The flight controller has to sit at the centre of the drone's hub, right above a 148 mm round hatch in the upper plate. Give it something to stand on. The controller is 55 × 40 × 17 mm, weighs 50 g and comes on a soft pad of its own footprint.

Four standoffs under the plate, tapped M4, stand 84 mm from the hub's axis on the diagonals; the plate is 2 mm thick there, with clearance holes. Other electronics boxes are taped down on the same diagonals, the nearest starting 99 mm out. Five thin cables and a two-wire power lead come up beside the controller, through windows that open into the hatch between the diagonals. The part must come away so that the board below can be lifted out. A hard landing is 10 g. 150 a year, under a weatherproof dome.

The load is tiny: 50 g at 10 g is 5 N. What matters is bridging the hatch without closing it. The tray is a 66 × 52 mm rectangle, about 6 mm larger than the pad all round, with four arms 20 mm wide reaching out along the diagonals. The cables come up through the open spaces between the arms.

The arms end 94 mm from the axis, 5 mm short of the nearest box. Each has a 4.5 mm hole, so one M4 screw goes through tray and plate into the standoff. Taking out four screws clears the hatch.

It is flat 2.5 mm 5052 sheet, laser-cut with no tooling and no bends. The inner corners are rounded at 6 mm, where the arms meet the rectangle.

CAD program (CadQuery, mm):

```python
"""Controller tray."""

import math
import cadquery as cq

CLEAR = {3: 3.4, 4: 4.5, 5: 5.5, 6: 6.6}  # ISO 273 medium
HATCH_R = 74  # the power board lifts out through this
TRAY, TRAY_ARM_W = (66, 52, 6), 20  # bridges the hatch and carries the flight controller
INNER_POST_R = 84
SHEET_T = 2.5


def polar(r, angle):
    return r * math.cos(math.radians(angle)), r * math.sin(math.radians(angle))


INNER_POSTS = [polar(INNER_POST_R, 45 + 90 * k) for k in range(4)]

tray = cq.Workplane("XY").rect(*TRAY[:2]).extrude(SHEET_T)
for angle in (45, 135):
    arm = (
        cq.Workplane("XY")
        .slot2D(2 * INNER_POST_R + TRAY_ARM_W, TRAY_ARM_W, angle)
        .extrude(SHEET_T)
    )
    tray = tray.union(arm)

tray = (
    tray.edges("|Z")
    .filter(lambda e: math.hypot(e.Center().x, e.Center().y) < HATCH_R)
    .fillet(TRAY[2])
    .faces(">Z")
    .workplane(origin=(0, 0, SHEET_T))
    .pushPoints(INNER_POSTS)
    .hole(CLEAR[4])
)

result = tray
```
